- Insulating base of a three-pole, 600 V, 100 A switch. Datum: clip seating plane under the rotor's middle; x across, y toward the line end, z toward the door, in mm.
- Poles: x -48, 0, 48. Each has a 22 wide clip, M6 bolt at y -18.5, and a jaw on an 11 mm live post rising from behind at y 70; below z -6.2 the post is 16 across.
- Clip and jaw have 3.2 mm peg holes, at y 5 and 47. Under each clip, at y -32, lies the 5 x 1 head of a 3 mm pin that stops the fuse.
- Backing springs, 2.2 wire, pass under clips and jaw at y -37, 0, 52.
- Rotor: 20 mm journals, axis z 35; stopped at y 22.5, z 20, by 9 mm pads, with at most 4.8 J.
- Fuse caps: 34 across, centred z 35, y -72 to -48.
- Arc cheeks: 2 thick, 15.5 either side of each pole, y 34 to 78.
- Arc cover: 4.2 mm tapping screws (±80, -19/34), z 35; its partitions, 2.5 thick at x ±24, reach down to z 35.
- Supports: z -16, M5 at (±82, -40/8).
- Live straps behind, then an insulator at z -43.
- Arcs; dry room; 2,000 yearly.

One piece must part three live poles, bear the rotor and stand beside arcs. I compression mould it in BMC, a glass-filled polyester that insulates and doesn't melt. Walls have 1° of draft and no undercuts.

Each pole has its own cell, with 4 mm walls between cells at the rotor's axis. Half-round seats in the walls carry the journals, with 0.15 mm of clearance all round. The fuse caps pass within 14 mm of each other, so barriers between them rise to z 57, 5 mm beyond the caps. A rib 12.5 mm high lengthens the surface path across the open switch.

Brass inserts are moulded in for the clip bolts, so their threads aren't cut in plastic; the cover's screws tap their own in cored holes. The post holes widen from 11.6 mm at the floor to 14 mm behind and find the posts as the base is lowered. Grooves take the backing springs, slots 3 mm deep the cheeks, and bosses the stop pads.

Behind the 6 mm floor, walls separate the straps and end 0.5 mm before the insulator. Feet reach back to the supports.

CAD program (FreeCAD, mm):

```python
"""Switch base."""

import math
import FreeCAD as App
import Part
from FreeCAD import Vector

SKIN = 1.5
M5_CLEAR = 5.5
PLAY = 0.2
DRAFT = 1
DEPTH = 167.5
INNER_Y = DEPTH - SKIN
LEDGE_Y = 130
PITCH = 48
ROTOR_Y = 79
POLES, BARRIERS = (-PITCH, 0, PITCH), (-PITCH / 2, PITCH / 2)
AXIS_H = 35
FLOOR_T = 6
WALL = 4
FLOOR = ROTOR_Y + AXIS_H
JAW_AT, JAW_BOLT, LINE_BOLT, LINE_CLIP, BASE_TOP, BASE_END, COVER_END = 52, 70, -18.5, -37, 83, -63, -21.5
RIB_T = 3.6
RIB_H = 12.5
SHIELD_X, SHIELD_END, SHIELD_STEP, SHIELD_MID = 65, -48, 57.7, 22
EAR_X, PEG_D, PEG_HEAD, PEG_AT, POST_D, SPIGOT_D, PILOT_D, PILOT_L, INSERT_L = 82, 3, (5, 1), 5, 16, 11, 3.5, 14, 13
RING_WIRE = 2.2
RING_SUNK = RING_WIRE / 2 + PLAY
SWITCH_EARS = [(x, y) for x in (-EAR_X, EAR_X) for y in (-40, 8)]
COVER_EARS = [(x, y) for x in (-80, 80) for y in (-19, 34)]
PAD_D = 9
PAD_L = 12
PAD_SEAT = 8.4
JOURNAL_D = 20
BRIDGE_IN = 17
BRIDGE_OUT = 28
BRIDGE_AT = (BRIDGE_IN + BRIDGE_OUT) / 2
CHUTE_W, CHEEK_T, CHEEK_AT, CHEEK_W, CHEEK_SUNK = 29, 2, 56, 44, 3
FLANGE_T = 6
STAB_COVER_T = 3
STAB_Y = INNER_Y - FLANGE_T
UP, DOWN = Vector(0, 0, 1), Vector(0, 0, -1)


def inset(height):
    """How far a drafted side leans in over a height."""
    return abs(height) * math.tan(math.radians(DRAFT))


def patch(x0, y0, x1, y1, r, z):
    """The outline of a rectangle with rounded corners."""
    corners = [(x1 - r, y1 - r), (x0 + r, y1 - r), (x0 + r, y0 + r), (x1 - r, y0 + r)]
    arcs = [Part.ArcOfCircle(Part.Circle(Vector(x, y, z), UP, r), i * math.pi / 2, (i + 1) * math.pi / 2)
            for i, (x, y) in enumerate(corners)]
    edges = []
    for i, arc in enumerate(arcs):
        edges.append(arc.toShape())
        edges.append(Part.LineSegment(arc.EndPoint, arcs[(i + 1) % 4].StartPoint).toShape())
    return Part.Wire(edges)


def block(x0, y0, x1, y1, r, height, start):
    """A drafted block with rounded corners."""
    d = inset(height)
    return Part.makeLoft([patch(x0, y0, x1, y1, r, start),
                          patch(x0 + d, y0 + d, x1 - d, y1 - d, r - d, start + height)], True, True)


def slot(x0, x1, y, r, z):
    """The outline of a slot along x, from centre to centre."""
    a, b = Vector(x0, y - r, z), Vector(x1, y - r, z)
    c, d = Vector(x1, y + r, z), Vector(x0, y + r, z)
    return Part.Wire([
        Part.LineSegment(a, b).toShape(),
        Part.Arc(b, Vector(x1 + r, y, z), c).toShape(),
        Part.LineSegment(c, d).toShape(),
        Part.Arc(d, Vector(x0 - r, y, z), a).toShape(),
    ])


def cored(d, depth, mouth, axis=DOWN):
    """A moulded hole from its mouth along the axis, d across at its bottom."""
    return Part.makeCone(d / 2 + depth * math.sin(math.radians(DRAFT)), d / 2, depth, mouth, axis)


def base_feet(ears):
    feet = []
    length = LEDGE_Y - FLOOR - FLOOR_T
    for x, y in ears:
        x0, x1 = sorted((x * 0.88, x))
        foot = Part.makeLoft([slot(x0, x1, y, 7, -FLOOR_T), slot(x0, x1, y, 7 - inset(FLOOR_T), 0)], True, True)
        foot = foot.fuse(Part.makeCone(6.2, 6.5, length, Vector(x, y, -FLOOR_T - length)))
        foot = foot.cut(cored(M5_CLEAR, FLOOR_T, Vector(x, y, 0)))
        foot = foot.cut(cored(M5_CLEAR, length, Vector(x, y, FLOOR - LEDGE_Y), UP))
        feet.append(foot)
    return feet


def rib(x0, y0, x1, y1, height, start=0):
    """A drafted wall, or a groove."""
    a, b, d = (x1 - x0) / 2, (y1 - y0) / 2, inset(height)
    wall = Part.makeWedge(-a, 0, -b, d - b, d - a, a, abs(height), b, b - d, a - d)
    wall.Placement = App.Placement(Vector((x0 + x1) / 2, (y0 + y1) / 2, start),
                                   App.Rotation(Vector(1, 0, 0), math.copysign(90, height)))
    return wall


def clip_seats(base, bolt, pin, springs):
    """For each pole a blind insert, a pocket where the clip traps a pin's head, and grooves for the backing springs."""
    length = INSERT_L + 3 - FLOOR_T
    base = base.multiFuse([Part.makeCone(8.5, 9, length, Vector(x, bolt, -FLOOR_T - length)) for x in POLES])
    cuts = []
    for x in POLES:
        cuts.append(cored(PEG_HEAD[0] + PLAY, PEG_HEAD[1] + PLAY / 2, Vector(x, pin, 0)))
        for y in springs:
            cuts.append(rib(x - CHUTE_W / 2, y - RING_SUNK, x + CHUTE_W / 2, y + RING_SUNK, -2 * RING_SUNK))
        cuts.append(make_insert().translated(Vector(x, bolt, 0)))
    return base.cut(cuts)


def post_holes():
    """Funnels that find the jaw posts as the base is lowered over them."""
    return [Part.makeCone(POST_D / 2 - 1 - 0, SPIGOT_D / 2 + 0.3, FLOOR_T, Vector(x, JAW_BOLT, -FLOOR_T)) for x in POLES]


def hexagon(height, z):
    r = 5 / math.cos(math.pi / 6)
    points = [Vector(r * math.cos(i * math.pi / 3), r * math.sin(i * math.pi / 3), z) for i in range(6)]
    return Part.Face(Part.makePolygon(points + points[:1])).extrude(Vector(0, 0, height))


def make_insert():
    """A blind hexagon with a waist; z = 0 is the face that the clip bears on."""
    waist = Part.makeCylinder(4.25, INSERT_L, Vector(0, 0, -INSERT_L))
    return waist.multiFuse([hexagon(5, -5), hexagon(5, -INSERT_L)]).removeSplitter()


w, t, top = 1.5 * PITCH + WALL / 2 + 0.6, RIB_T / 2, BASE_TOP + 0.6
base = block(-w, BASE_END, w, top, 2, FLOOR_T + AXIS_H, -FLOOR_T)
base = base.multiFuse([Part.makeCone(7.2, 6.4, FLOOR_T + AXIS_H, Vector(x, y, -FLOOR_T)) for x, y in COVER_EARS])
# a cell for each pole
base = base.cut([block(x - (PITCH - WALL) / 2, BASE_END - 5, x + (PITCH - WALL) / 2, BASE_TOP - 3, 2, -AXIS_H, AXIS_H)
                 for x in POLES])

adds, cuts = [], []
adds.append(rib(-1.5 * PITCH, BRIDGE_AT - t, 1.5 * PITCH, BRIDGE_AT + t, RIB_H))  # creepage across the open switch
for x in POLES:
    adds.append(Part.makeCone(7.3, 7, PAD_SEAT + PAD_L / 2, Vector(x, BRIDGE_AT, 0)))
    cuts.append(cored(PAD_D - 2 * PLAY, PAD_L / 2, Vector(x, BRIDGE_AT, PAD_SEAT + PAD_L / 2)))
for x in BARRIERS:
    adds.append(rib(x - 3, BASE_END - 25, x + 3, COVER_END - 1, FLOOR_T + AXIS_H + 22, -FLOOR_T))  # between the fuse caps
    adds.append(rib(x - 4.3, 33, x + 4.3, BASE_TOP - 6, AXIS_H + 8))  # the cover's partition stands in a slot
    cuts.append(rib(x - 1.6, 32, x + 1.6, BASE_TOP - 5, -8, AXIS_H + 8))
# Behind the floor, walls shield the live posts, part the straps and back the insulator
for x0, y0, x1, y1 in [*[(x, SHIELD_END, x, top - t) for x in (-SHIELD_X, SHIELD_MID, SHIELD_X)], (-SHIELD_X, top - t, SHIELD_X, top - t),
                       (0, SHIELD_END, 0, SHIELD_STEP), (BARRIERS[0], SHIELD_STEP, 0, SHIELD_STEP), (BARRIERS[0], SHIELD_STEP, BARRIERS[0], top - t)]:
    adds.append(rib(x0 - t, y0 - t, x1 + t, y1 + t, FLOOR + FLOOR_T + 0.5 + STAB_COVER_T - STAB_Y, -FLOOR_T))
adds += base_feet(SWITCH_EARS)
cuts.append(Part.makeCylinder(JOURNAL_D / 2 + 0.15, 2 * w, Vector(-w, 0, AXIS_H), Vector(1, 0, 0)))
for x, y in COVER_EARS:
    cuts.append(cored(PILOT_D - PLAY, PILOT_L, Vector(x, y, AXIS_H)))
for x in [x + s * (CHUTE_W + CHEEK_T) / 2 for x in POLES for s in (-1, 1)]:
    cuts.append(rib(x - CHEEK_T / 2 - 0.2, CHEEK_AT - CHEEK_W / 2 - 0.2,
                    x + CHEEK_T / 2 + 0.2, CHEEK_AT + CHEEK_W / 2 + 0.2, -CHEEK_SUNK))
base = base.multiFuse(adds).removeSplitter().cut(cuts)

base = clip_seats(base, LINE_BOLT, LINE_CLIP + PEG_AT, (LINE_CLIP, 0, JAW_AT))
# pegs keep the clips from turning
base = base.multiFuse([Part.makeCylinder(PEG_D / 2, 2.5, Vector(x, y, 0)) for x in POLES for y in (PEG_AT, JAW_AT - PEG_AT)])
base = base.cut(post_holes())

result = base.removeSplitter()
Part.show(result)
```
